A slide-in module must catch by itself behind its shelf's front rail and let go under the thumb of the hand that pulls it.

Distances run back from the front panel's outer face and down from the roof's outer face (mm).
- Rail: 2 to 6.5 back, up to 0.5 above the roof.
- Roof: 1.2 thick. Two M3 studs point down at 64 and 75 back. Two slots, 2 wide, run from 6 to 13.6 back, 10.6 either side of the studs' line.
- Panel notch: 23.2 wide, open down to 10.2. An inner bracket 30 back has the same notch down to 8.2.
- Holds a 200 N pull; releases with under 20 N.
- Thumb room: up to 15 in front of the panel.
- Rest position free of rattle.
- 20,000 a year, from presses and bending machines.

One piece can be spring, catch and button, so this is a leaf of hard 301 stainless strip, 0.8 mm thick and 14 wide. It is blanked, then bent on a multi-slide with 3.2 mm inside radii, four thicknesses, because hard strip cracks in tight bends.

The root lies flat under the roof on both studs. A 4.2 mm crank drops the arm to make height for the cheeks' bends under the roof, and the tab ends 12 mm in front of the panel.

Two upturned cheeks carry barbs 2.5 mm proud of the roof: 25° ramps for going in, square faces for holding. A pull presses the barbs on the slots' rear ends. Shoulders beside them rest under the roof, and a 3° upward set, added to the fitted shape, stops rattle.

Pressed to the notch, the arm is bent about 6.5 mm from its free shape, the set included: 3 × 113,500 × 6.5 / 61³ = 10 N. Even through the stud hole that is 10 × 70 / 1.15 = 610 MPa, well within hard strip.

The part in FreeCAD (millimetres):

```python
"""Latch, as fitted and without its upward set.

y runs forward from the case's rear, with the front panel's outer face at y = 302; z runs up from the case's
underside, with the roof's outer face at z = 129. The studs' line is x = 0.
"""

from math import radians, tan
import FreeCAD as App
import Part
from FreeCAD import Vector

HEIGHT = 129
DEPTH = 300
SHEET = 1.2
ROOF = HEIGHT - SHEET
SCREW_HOLE = 3.2
PANEL = 2
PANEL_FRONT = DEPTH + PANEL
LATCH = 0.8
LATCH_R = 3.2
LATCH_WIDTH = 14
LATCH_Y, LATCH_STUD_Y = (222, PANEL_FRONT + 12), (227, 238)
CRANK_Y, CRANK_DROP, CRANK_ANGLE = 246, 4.2, 30
LATCH_Z = ROOF - CRANK_DROP - LATCH  # the arm's underside
CHEEK_X = LATCH_WIDTH / 2 + LATCH_R + LATCH / 2
CHEEK_Y = (283, 298)
BARB, BARB_TOP, BARB_RAMP, BARB_FRONT = 2.5, 1, 25, DEPTH - 5
BARB_REAR = BARB_FRONT - BARB_TOP - BARB / tan(radians(BARB_RAMP))

tip = HEIGHT + BARB
crank_end = CRANK_Y + CRANK_DROP / tan(radians(CRANK_ANGLE))
mitre = LATCH / 2 * tan(radians(CRANK_ANGLE / 2))


def extrude_profile(points, width):
    """Extrude a closed (y, z) outline along x, centred on x = 0."""
    corners = [Vector(-width / 2, y, z) for y, z in points]
    return Part.Face(Part.makePolygon(corners + corners[:1])).extrude(Vector(width, 0, 0))


def fillet_at(shape, radius, midpoints):
    """Fillet the straight edges that have the given midpoints."""
    edges = [
        edge for edge in shape.Edges
        if any(edge.CenterOfMass.distanceToPoint(Vector(*point)) < 1e-3 for point in midpoints)
    ]
    return shape.makeFillet(radius, edges)


# each cheek has a barb between two shoulders, which rest against the roof from below
cheek_mid = sum(CHEEK_Y) / 2
cheek_length = CHEEK_Y[1] - CHEEK_Y[0]
inside_x = CHEEK_X - LATCH / 2
outside_x = CHEEK_X + LATCH / 2
channel = Part.makeBox(
    2 * inside_x, 2 * cheek_length, 2 * (tip - LATCH_Z),
    Vector(-inside_x, cheek_mid - cheek_length, LATCH_Z + LATCH),
)
channel = fillet_at(channel, LATCH_R, [(x, cheek_mid, LATCH_Z + LATCH) for x in (-inside_x, inside_x)])
cheeks = extrude_profile([
    (CHEEK_Y[0], LATCH_Z), (CHEEK_Y[1], LATCH_Z), (CHEEK_Y[1], ROOF), (BARB_FRONT, ROOF), (BARB_FRONT, tip),
    (BARB_FRONT - BARB_TOP, tip), (BARB_REAR, HEIGHT), (BARB_REAR, ROOF), (CHEEK_Y[0], ROOF),
], 2 * outside_x)
cheeks = fillet_at(cheeks, LATCH_R + LATCH, [(x, cheek_mid, LATCH_Z) for x in (-outside_x, outside_x)])
cheeks = cheeks.cut(channel)

# the cranked strip: the inside of each bend has the radius LATCH_R
upper = [(CRANK_Y + mitre, ROOF), (crank_end + mitre, LATCH_Z + LATCH)]
lower = [(CRANK_Y - mitre, ROOF - LATCH), (crank_end - mitre, LATCH_Z)]
strip = extrude_profile([
    (LATCH_Y[0], ROOF - LATCH), *lower, (LATCH_Y[1], LATCH_Z),
    (LATCH_Y[1], LATCH_Z + LATCH), *reversed(upper), (LATCH_Y[0], ROOF),
], LATCH_WIDTH)
for inner, outer in ((lower[0], upper[0]), (upper[1], lower[1])):
    strip = fillet_at(strip, LATCH_R, [(0, *inner)])
    strip = fillet_at(strip, LATCH_R + LATCH, [(0, *outer)])
strip = fillet_at(strip, 3, [
    (x, y, z)
    for x in (-LATCH_WIDTH / 2, LATCH_WIDTH / 2)
    for y, z in ((LATCH_Y[0], ROOF - LATCH / 2), (LATCH_Y[1], LATCH_Z + LATCH / 2))
])
for y in LATCH_STUD_Y:
    strip = strip.cut(Part.makeCylinder(SCREW_HOLE / 2, HEIGHT - LATCH_Z, Vector(0, y, LATCH_Z)))

result = strip.fuse(cheeks).removeSplitter()
Part.show(result)
```
